- Two of these discs orbit 180° apart inside a ring of fixed pins and creep round by one pin each orbit. One part number should serve both places.
- From the disc's centre: three roller sets, 35 mm outside and 11 mm wide, on a 42 mm radius at 90, 210 and 330°. They drive it with a 1.5 mm throw, 600 orbits a minute, in grease.
- Pins: forty, 8 mm diameter, on a 76 mm radius.
- Three pillars, creeping round with the discs, pass through at 30, 150 and 270°. Each is a triangle with corners at 40 mm radius and at 53.5 mm, ±10°, plus 9 mm all round.
- A 32 mm hub turns in the middle.
- Axial room: 11 mm per disc, between 42 mm washers.
- Torque: 245 N m rated, 1,225 N m momentary. Lobes and pins may add about 0.35 arcmin of play.
- 6,000 a year.

Forty pins and a creep of one pin per orbit mean 39 lobes. Lobes and crank bores are both rolling tracks, so the whole disc is 100Cr6, hardened through and ground. It is forged with its seven large openings already in place.

The thickness is 10.9 mm, leaving 0.1 mm of side play. The pillar windows stand 2 mm off the pillars: 1.5 for the orbit and 0.5 to spare. About 5.5 mm of rim then remains under the lobe roots.

The lobes are a shortened cycloid, relieved by 0.001 mm on the working flanks and 0.004 at the tips. The roots are cut back to R3.5, clear of the pins, so a flat wheel can run out there.

I set the lobes a quarter pitch off a crank bore. Turned over, the disc is its own partner, and a dimple marks the outward face. Six 6.6 mm holes take the screws that hold it while the lobes are cut.

The model, in FreeCAD:

```python
"""Cycloid disc."""

import math
import FreeCAD as App
import Part
from FreeCAD import Vector

LEAD_IN = 0.5
MODULE = 1
PLANET_TEETH = 68
PINION_TEETH = 16
CRANK_RADIUS = MODULE * (PLANET_TEETH + PINION_TEETH) / 2
CRANK_ANGLES = (90, 210, 330)
PINS, PIN_RADIUS, PIN_D = 40, 76, 8
THROW = 1.5
LOBES, LOBE_POINTS = PINS - 1, 32
SHORTENING = THROW * PINS / PIN_RADIUS
LOBE_RELIEF, TIP_RELIEF = 0.001, 0.004  # ground off the hardened lobes, at the working flank and at the tip
RING_SHIFT = (TIP_RELIEF - LOBE_RELIEF) / (1 - math.sqrt(1 - SHORTENING**2))  # a pin circle smaller by this gives the two reliefs
FLANK_START = math.acos((1 + PINS * SHORTENING**2) / (SHORTENING * (PINS + 1))) / math.tau  # lobes from a root to where the cycloid turns convex
ROOT_R, ROOT_UNDERCUT = 3.5, 0.05
ECCENTRIC_D, ECCENTRIC_W = 25, 11
ROLLER_D = 5
SIDE_PLAY = 0.1  # discs, pins and roller sets, along the axis
CENTRE_BORE = 40
PILLAR_ANGLES = (30, 150, 270)
PILLAR_WALL = 9
SCREW_RADIUS, SCREW_SPREAD = 53.5, (-10, 10)
DOWEL_RADIUS = 40
DISC_T = ECCENTRIC_W - SIDE_PLAY
DISC_BORE = ECCENTRIC_D + 2 * ROLLER_D
WINDOW_WALL = PILLAR_WALL + THROW + 0.5  # the window clears its pillar all round the orbit
LOBE_PHASE = CRANK_ANGLES[0] + 90 / LOBES  # a quarter pitch off a crank: turned over, the disc is its own partner
FIXING_RADIUS, FIXING_SPREAD, FIXING_D = 60, (-23, 23), 6.6  # screws hold the disc down here while its lobes are cut
MARK_RADIUS, MARK_ANGLE, MARK_D = 50, 120, 4  # a dimple in one face; in the pack, both dimples face outward


def polar(radius, angle):
    return Vector(radius * math.cos(math.radians(angle)), radius * math.sin(math.radians(angle)), 0)


def spots(radius, angles, spread=(0,)):
    """Centres on a circle: a group at each angle, spread to both sides of it."""
    return [polar(radius, angle + aside) for angle in angles for aside in spread]


CRANK_SPOTS = spots(CRANK_RADIUS, CRANK_ANGLES)
FIXING_SPOTS = spots(FIXING_RADIUS, CRANK_ANGLES, FIXING_SPREAD)
MARK_SPOTS = spots(MARK_RADIUS, [MARK_ANGLE])


def half_section(*corners):
    """Half a turned section, from corners (diameter, z)."""
    points = [Vector(d / 2, 0, z) for d, z in corners]
    return Part.Face(Part.makePolygon(points + points[:1]))


def through_hole(d, length, edge=LEAD_IN):
    """A hole up from z = 0, with a lead-in at both ends."""
    mouth = d + 2 * edge
    section = half_section((0, 0), (mouth, 0), (d, edge), (d, length - edge), (mouth, length), (0, length))
    return section.revolve(Vector(0, 0, 0), Vector(0, 0, 1), 360)


def repeated(line, count):
    """The face inside a line that is repeated round the axis."""
    edges = [edge.rotated(Vector(0, 0, 0), Vector(0, 0, 1), k * 360 / count) for k in range(count) for edge in line]
    return Part.Face(Part.Wire(edges))


def pin_track(lobe):
    """A pin's centre on its shortened cycloid round the disc, so many lobes on from a root, and the outward normal there."""
    t = lobe * 360 / LOBES
    ring, orbit = polar(PIN_RADIUS - RING_SHIFT, LOBE_PHASE + t), polar(THROW, LOBE_PHASE + PINS * t)
    return ring - orbit, (ring - orbit * PINS).normalize()


def lobe_point(lobe):
    """The lobe's outline: the pin's track, set in by the pin's radius and the relief."""
    centre, normal = pin_track(lobe)
    return centre - normal * (PIN_D / 2 + TIP_RELIEF - RING_SHIFT)


def root_points(root):
    """Anticlockwise, the start, bottom and end of a root's arc. It ends on the tangents that the two flanks run out along."""
    middle, ends, reach = pin_track(root)[1], [], ROOT_R - ROOT_UNDERCUT
    for side in (-1, 1):
        flank = root + side * FLANK_START
        normal = pin_track(flank)[1]
        along = Vector(-side * normal.y, side * normal.x, 0)
        centre = middle * ((lobe_point(flank).dot(normal) + reach) / middle.dot(normal))
        ends.append(centre - normal * reach + along * math.sqrt(ROOT_R**2 - reach**2))
    return ends[0], centre - middle * ROOT_R, ends[1]


def pillar_corners(angle):
    """The three corners of a pillar's triangle, anticlockwise."""
    return [polar(DOWEL_RADIUS, angle), *spots(SCREW_RADIUS, [angle], SCREW_SPREAD)]


def pillar_outlines(wall):
    outlines = []
    for angle in PILLAR_ANGLES:
        corners = pillar_corners(angle)
        triangle = Part.Face(Part.makePolygon(corners + corners[:1]))
        outlines.append(triangle.makeOffset2D(wall))
    return outlines


root = root_points(0)
crest_points = [lobe_point(FLANK_START + (1 - 2 * FLANK_START) * k / LOBE_POINTS) for k in range(LOBE_POINTS + 1)]
crest = Part.BSplineCurve()
crest.interpolate(crest_points)
lobe = [
    Part.Arc(*root).toShape(),
    Part.LineSegment(root[2], crest_points[0]).toShape(),
    crest.toShape(),
    Part.LineSegment(crest_points[-1], root_points(1)[0]).toShape(),
]

disc = repeated(lobe, LOBES).extrude(Vector(0, 0, DISC_T))

cutters = [outline.extrude(Vector(0, 0, DISC_T)) for outline in pillar_outlines(WINDOW_WALL)]
cutters.append(Part.makeCylinder(CENTRE_BORE / 2, DISC_T))
cutters += [Part.makeCylinder(FIXING_D / 2, DISC_T, spot) for spot in FIXING_SPOTS]
cutters += [through_hole(DISC_BORE, DISC_T).translated(spot) for spot in CRANK_SPOTS]
cutters += [Part.makeCone(MARK_D / 2, 0, MARK_D / 2, spot) for spot in MARK_SPOTS]

result = disc.cut(cutters)
Part.show(result)
```
